- Lifts a 200 g calibration weight off its seat inside a balance, and holds it parked for years.
- Datum: the cam's axis, under the middle of the weight. The cam is 6 mm wide, sweeps a 10 mm radius and lifts from 6 to 10 mm above its axis. It is only pressed onto its shaft, and could creep off the free end.
- Two upright 4 mm pins, 16 mm either side, rise from bosses at -6.5 to 14.5 mm.
- Weight: a crosswise bar, axis at 29.5 mm when parked, with 16 mm necks from 18 to 34 mm either side.
- The weight's seat has arms 22.5 to 24 mm either side, with their underside at 14 mm. It takes over when the cradle has gone down 2 mm.
- A light gate 30 mm to one side reports the position: slot 3.2 mm wide, floor at -3.5, top at 2.5 mm.
- Runs dry; 3,000 a year.

It slides on its pins and the cam without grease, so it is moulded in acetal.

A floor plate 68 x 14 x 2.5 mm rides on the cam and passes 1.5 mm under the seat's arms. At 32 mm either side, outside those arms, stand two saddles with 120° notches for the necks. Each takes 0.98 N, and the plate bends about 0.2 mm; creep may double that, against 2 mm of lift.

Sleeves 11 mm long guide it on the pins. One has a round hole, the other a slot, which takes up the error in the pins' spacing. Lowered, they end 1.5 mm above the bosses, so the cradle never lands on them.

A small rib 0.6 mm beyond the cam's free face keeps the cam on its shaft. A flag 8.5 mm long dips into the light gate, 1 mm deep when raised and 5 mm when lowered.

The part in FreeCAD (millimetres):

```python
"""Cradle, drawn raised. The cam's axis runs along y at x = 0, z = 24.5, with its free end toward +y; the weight's middle is at y = -66."""

import math

import FreeCAD as App
import Part
from FreeCAD import Vector

UP = Vector(0, 0, 1)


def pair(x, *rest):
    return [(x, *rest), (-x, *rest)]


CORE_DRAFT = 0.55
WEIGHT_Y = -66
WEIGHT_Z = 54
WEIGHT_L = 92
NECK_D = 16
NECK = (18, 34)
VEE = 120
SADDLE_X = 32
CAM_Z, CAM_D, CAM_THROW, CAM_W = 24.5, 16, 2, 6
CRADLE_Z = CAM_Z + CAM_D / 2 + CAM_THROW
GUIDE_PINS = pair(16, WEIGHT_Y)
FLAG_X = 30


def outline(arcs):
    """A closed wire through the arcs, with straight lines between them."""
    edges = []
    for arc, following in zip(arcs, arcs[1:] + arcs[:1]):
        line = Part.makeLine(arc.valueAt(arc.LastParameter), following.valueAt(following.FirstParameter))
        edges += [arc, line]
    return Part.Wire(edges)


def rectangle(x0, x1, y0, y1, z, r=0):
    """A rectangle at height z, its corners rounded by r."""
    if not r:
        corners = [(x0, y0), (x1, y0), (x1, y1), (x0, y1), (x0, y0)]
        return Part.makePolygon([Vector(x, y, z) for x, y in corners])
    centres = [(x1 - r, y1 - r), (x0 + r, y1 - r), (x0 + r, y0 + r), (x1 - r, y0 + r)]
    return outline([Part.makeCircle(r, Vector(x, y, z), UP, 90 * i, 90 * i + 90) for i, (x, y) in enumerate(centres)])


def pad(x0, x1, y0, y1, z0, z1, draft=1, r=0):
    """A block drawn from z0 to z1, narrowing by the draft."""
    inset = abs(z1 - z0) * math.tan(math.radians(draft))
    start = rectangle(x0, x1, y0, y1, z0, r)
    end = rectangle(x0 + inset, x1 - inset, y0 + inset, y1 - inset, z1, r - inset if r else 0)
    return Part.makeLoft([start, end], True, True)


def post(place, d, z0, z1, draft):
    """Round boss or hole, d across at z1 and widening toward z0."""
    x, y = place
    length = abs(z1 - z0)
    return Part.makeCone(d / 2 + length * math.tan(math.radians(draft)), d / 2, length, Vector(x, y, z0), Vector(0, 0, z1 - z0))


def slot(place, length, width, z0, z1, draft):
    """A slot along x, length by width overall at z0 and narrowing toward z1."""
    x, y = place
    half = (length - width) / 2
    inset = abs(z1 - z0) * math.tan(math.radians(draft))
    wires = []
    for z, r in [(z0, width / 2), (z1, width / 2 - inset)]:
        wires.append(outline([
            Part.makeCircle(r, Vector(x + half, y, z), UP, -90, 90),
            Part.makeCircle(r, Vector(x - half, y, z), UP, 90, 270),
        ]))
    return Part.makeLoft(wires, True, True)


def vee(z):
    """The notch in which the weight's neck lies when its axis is at z."""
    apex = z - NECK_D / 2 / math.sin(math.radians(VEE / 2))
    rise = 20 / math.tan(math.radians(VEE / 2))
    points = [(WEIGHT_Y, apex), (WEIGHT_Y + 20, apex + rise), (WEIGHT_Y - 20, apex + rise), (WEIGHT_Y, apex)]
    section = Part.Face(Part.makePolygon([Vector(-WEIGHT_L, y, h) for y, h in points]))
    return section.extrude(Vector(2 * WEIGHT_L, 0, 0))


saddles = [
    pad(x - 1.3, x + 1.3, WEIGHT_Y - 6.5, WEIGHT_Y + 6.5, CRADLE_Z + 2, WEIGHT_Z - 5.5, 0.6).cut(vee(WEIGHT_Z))
    for x, _ in pair(SADDLE_X, 0)
]
plate = pad(-NECK[1], NECK[1], WEIGHT_Y - 7, WEIGHT_Y + 7, CRADLE_Z, CRADLE_Z + 2.5, 2, 0.5)
bosses = [post(place, 8, CRADLE_Z, CRADLE_Z - 11, 1) for place in GUIDE_PINS]
pin_hole = post(GUIDE_PINS[0], 4.2, CRADLE_Z - 11, CRADLE_Z + 2.5, CORE_DRAFT)
pin_slot = slot(GUIDE_PINS[1], 5.2, 4.5, CRADLE_Z - 11, CRADLE_Z + 2.5, CORE_DRAFT)  # a slot takes up the pins' spacing
y = WEIGHT_Y + CAM_W / 2
keeper = pad(-4, 4, y + 0.6, y + 2.4, CRADLE_Z, CRADLE_Z - 4)  # keeps the cam on its shaft
flag = pad(FLAG_X - 0.9, FLAG_X + 0.9, WEIGHT_Y - 3, WEIGHT_Y + 3, CRADLE_Z, CRADLE_Z - 8.5)  # flag for the position sensor

cradle = plate.multiFuse(saddles + bosses + [keeper, flag]).removeSplitter()
cradle = cradle.cut(pin_hole).cut(pin_slot)

result = cradle
Part.show(result)
```
